- A fork that joins one servo joint of a 2.1 kg walking robot to the next. It must pass 1.27 N m at stall, and knocks from falls.
- Datum: centre of the mating face, z = 0. The joint axis runs along x at z = 20.
- Servo in the fork: horn and idler faces at x = ±23, each 20 mm across with four M2 threads on a 14.6 mm circle, in line with y and z. Its case is 36 long in x and 20 thick, with a tail reaching 30 mm from the axis.
- The tail swings up to 107° from pointing straight away from the mating face.
- Mating part: four M2 threads on a 14.6 mm circle at 45°; on some, two pegs 2.5 mm across at (0, ±5.5).
- A cover cap centres on a 9 mm pilot on the joint axis and grips edges 20 mm apart.
- A cable clip needs a 3 mm hole at (13, 0).
- 18,000 a year.

With 18,000 a year and two parallel faces to reach, this is a job for stamping: 1.5 mm 5052-H32, bent at a 1.5 mm radius, which this alloy takes without cracking.

The two cheeks stand 46 mm apart inside, to fit horn and idler. Each is 20 mm wide with a round end about the axis, so the cap can grip its edges. A 9.2 mm hole takes the cap's pilot, and four 2.2 mm holes take the horn screws.

A flat base would flex between the cheeks, so two lips are folded up along its sides. Their height is set by the swinging tail. At 107° the servo's side passes the 5.8 mm lip with about 0.2 mm to spare, so they can't be taller.

The base has four 2.3 mm holes at 45° and two 2.55 mm holes for the pegs, which clock the joint so that the screws needn't. Reliefs at the corners let lips and cheeks bend without tearing.

CAD program (FreeCAD, mm):

```python
"""Pitch bracket."""

import math
import FreeCAD as App
import Part
from FreeCAD import Vector

REACH = 20  # a bracket's base from its axis
CASE_W = 10
HORN_Z = 23
BOLT_R = 7.3
CLEAR = 2.3
SHEET, BEND_R = 1.5, 1.5
BEND = SHEET + BEND_R
DOWEL_AT, DOWEL_D, DOWEL_PLAY = 5.5, 2.5, 0.05  # two half-sheared pegs clock a roll bracket on its mate
PITCH_CLIP = 13
CLIP_HOLE = 3
CHEEK = HORN_Z + SHEET  # outer face of a cheek from the servo's middle
CHEEK_HOLE = 9.2
LIP_Y, LIP_X, LIP_H = 11.5, 19.5, 5.8
Z = Vector(0, 0, 1)


def polar(r, angle, x=0.0, y=0.0):
    return x + r * math.cos(math.radians(angle)), y + r * math.sin(math.radians(angle))


def bolts(start=0, x=0.0, y=0.0):
    """The four holes of a horn."""
    return [polar(BOLT_R, start + 90 * k, x, y) for k in range(4)]


def outline(points):
    """A closed wire through corners (x, y) or (x, y, radius)."""
    spots = [Vector(p[0], p[1], 0) for p in points]
    corners = []
    for k, p in enumerate(points):
        a = (spots[k] - spots[k - 1]).normalize()
        b = (spots[(k + 1) % len(spots)] - spots[k]).normalize()
        turn = math.atan2(a.cross(b).z, a.dot(b))
        left = Z.cross(a + b).normalize()
        r = p[2] if len(p) > 2 else 0
        run = r * abs(math.tan(turn / 2))
        sag = math.copysign(r / math.cos(turn / 2) - r, turn)
        corners.append((spots[k] - a * run, spots[k] + left * sag, spots[k] + b * run))
    edges = []
    for (start, middle, end), following in zip(corners, corners[1:] + corners[:1]):
        if (end - start).Length > 1e-6:
            edges.append(Part.Arc(start, middle, end).toShape())
        if (following[0] - end).Length > 1e-6:
            edges.append(Part.LineSegment(end, following[0]).toShape())
    return Part.Wire(edges)


def tray(x, y, span_x, span_y):
    """The base between four flanges, with a relief at each corner."""
    quarter = [(x, min(span_y, y - 1)), (span_x, min(span_y, y - 1), 0.75), (span_x, y)]
    half = quarter + [(-p[0], *p[1:]) for p in quarter[::-1]]
    return outline(half + [(-p[0], -p[1], *p[2:]) for p in half])


def wall_of(profile, holes):
    """One flat wall of a sheet piece, lying on XY."""
    wall = Part.Face(profile).extrude(Z * SHEET)
    for x, y, d in holes:
        wall = wall.cut(Part.makeCylinder(d / 2, SHEET + 2, Vector(x, y, -1)))
    return wall


def flange(turn, face, half_width, profile, holes):
    """A bend and its upright wall, made toward +X and turned about Z."""
    root = Part.Face(Part.makePolygon([
        Vector(face - BEND, -half_width, 0),
        Vector(face - BEND, half_width, 0),
        Vector(face - BEND, half_width, SHEET),
        Vector(face - BEND, -half_width, SHEET),
        Vector(face - BEND, -half_width, 0),
    ]))
    bend = root.revolve(Vector(face - BEND, 0, BEND), Vector(0, -1, 0), 90)
    upright = App.Placement(
        Vector(face - SHEET, 0, 0),
        App.Rotation(Vector(0, 1, 0), Vector(0, 0, 1), Vector(1, 0, 0), "ZXY"),
    )
    wall = wall_of(profile, holes).transformed(upright.toMatrix())
    return bend.fuse(wall).rotated(Vector(0, 0, 0), Z, turn)


cheek = Part.Wire([
    Part.LineSegment(Vector(-CASE_W, BEND, 0), Vector(-CASE_W, REACH, 0)).toShape(),
    Part.Arc(Vector(-CASE_W, REACH, 0), Vector(0, REACH + CASE_W, 0), Vector(CASE_W, REACH, 0)).toShape(),
    Part.LineSegment(Vector(CASE_W, REACH, 0), Vector(CASE_W, BEND, 0)).toShape(),
    Part.LineSegment(Vector(CASE_W, BEND, 0), Vector(-CASE_W, BEND, 0)).toShape(),
])
horn_holes = [(0, REACH, CHEEK_HOLE), *[(*at, 2.2) for at in bolts(0, 0, REACH)]]

lip = outline([
    (-LIP_X, BEND),
    (-LIP_X, LIP_H, 2),
    (-2.8, LIP_H, 0.8),
    (-1.2, LIP_H - 1.3, 1.2),
    (1.2, LIP_H - 1.3, 1.2),
    (2.8, LIP_H, 0.8),
    (LIP_X, LIP_H, 2),
    (LIP_X, BEND),
])

holes = [
    (0, 0, 5),
    *[(*at, CLEAR) for at in bolts(45)],
    *[(0, s * DOWEL_AT, DOWEL_D + DOWEL_PLAY) for s in (-1, 1)],
    (PITCH_CLIP, 0, CLIP_HOLE),
]
base = wall_of(tray(CHEEK - BEND, LIP_Y - BEND, LIP_X, CASE_W), holes)

flanges = [flange(turn, LIP_Y, LIP_X, lip, []) for turn in (90, 270)]
flanges += [flange(turn, CHEEK, CASE_W, cheek, horn_holes) for turn in (0, 180)]

result = base.multiFuse(flanges).removeSplitter()
Part.show(result)
```
